Both ends of a toothed belt, HTD 8M and 50 mm wide, are anchored to the side of a robot's moving aluminium column, and this piece holds it at each end; 80 are needed a year. A separate cap, 8 mm thick and with the same slots, lies over the belt, and the screws that hold this piece press it down. The column is 75 mm deep there and takes M6 screws in two rows 63 mm apart, where its wall is thickest. The belt's land runs 16 mm from the column's face, and its pull peaks at 6.7 kN. One end must shift by up to 8 mm to tension the belt, drawn by an M6 screw along the belt's direction.

The teeth must carry the pull, as a smooth clamp would let the belt creep. Grooves at 8 mm pitch, 5.2 mm wide and 3.4 mm deep, are milled across a block of 6061-T6. Seven teeth sit in it, so each takes 6.7 / 7 = 0.96 kN.

The block is 64 x 78 x 16 mm. It stands 1.5 mm over each edge of the column, which leaves 4.2 mm of metal outside the slots, and brings the belt to the required height.

Four slots, 6.6 mm wide with 8 mm of travel, let it slide under its M6 screws. Between the two rows 56 mm stay free for the belt.

The tensioning screw enters a tapped hole in the end, 22 mm deep. Its axis is 6.3 mm up, halfway between the base and the groove floors, which leaves 3.3 mm of metal on either side. At the fixed end the slots' ends rest against the screws, so the pull can't shift it.

The model, in build123d:

```python
"""Narrow clamp."""

import functools
from build123d import *

STAGE_D = 75
STAGE_LAND = 12
STAGE_LAND_Y = (STAGE_D - STAGE_LAND) / 2
TAKE_UP = 8  # of each slot that tensions a belt
BELT_PITCH = 8
TOOTH_H = 3.4
CLAMP_T = 16
GROOVE_W = 5.2
JACK_Z = (CLAMP_T - TOOTH_H) / 2
THREADS = {3: (0.5, 5.5, 2.5, 3.4, 6.5), 4: (0.7, 7, 3, 4.5, 8), 5: (0.8, 8.5, 4, 5.5, 10), 6: (1, 10, 5, 6.6, 11), 8: (1.25, 13, 6, 9, 15),
           10: (1.5, 16, 8, 11, 18), 12: (1.75, 18, 10, 13.5, 20), 16: (2, 24, 14, 17.5, 26), 20: (2.5, 30, 17, 22, 33)}
X, Y, Z = Vector(1, 0, 0), Vector(0, 1, 0), Vector(0, 0, 1)
STANDING = Align.CENTER, Align.CENTER, Align.MIN


def frame(origin, x_dir=X, z_dir=Z):
    return Location(Plane(Vector(origin), x_dir=x_dir, z_dir=z_dir))


def facing(out, points, on=(Location(),)):
    """Places at the points of each piece in on, with z along out."""
    across = Y if abs(out.X) > 0.5 else X
    return [place * frame(point, across, out) for place in on for point in points]


NARROW_CLAMP = (64, 78, 6, 36, 2 * STAGE_LAND_Y)


@functools.cache
def turned(*profile):
    """The solid that a profile of (diameter, z) sweeps about Z."""
    with BuildPart() as body:
        with BuildSketch(Plane.XZ):
            Polygon(*[(d / 2, z) for d, z in profile], align=None)
        revolve(axis=Axis.Z)
    return body.part


def sink(cutter, places, at=Location()):
    """Sinks a cutter at each of the places into the piece that lies at at."""
    with Locations(*[at.inverse() * place for place in places]):
        add(cutter, mode=Mode.SUBTRACT)


def tapped_hole(d, depth):
    """Thread to depth, and the tap drill three pitches further."""
    pitch = THREADS[d][0]
    core = round(d - pitch + 0.01, 1)
    return turned((0, 0), (d, 0), (d, -depth), (core, -depth), (core, -depth - 3 * pitch), (0, -depth - 3 * pitch - 0.3 * core))


def clamp_outline(clamp):
    length, width, d, along, across = clamp
    Rectangle(length, width)
    with GridLocations(along, across, 2, 2):
        SlotCenterToCenter(TAKE_UP, THREADS[d][3], mode=Mode.SUBTRACT)


clamp = NARROW_CLAMP

with BuildPart() as base:
    with BuildSketch():
        clamp_outline(clamp)
    extrude(amount=CLAMP_T)
    with Locations((0, 0, CLAMP_T - TOOTH_H)):
        with GridLocations(BELT_PITCH, 1, clamp[0] // BELT_PITCH + 1, 1):
            Box(GROOVE_W, clamp[1], TOOTH_H, align=STANDING, mode=Mode.SUBTRACT)
    sink(tapped_hole(6, 22), facing(X, [(clamp[0] / 2, 0, JACK_Z)]))

result = base.part
```
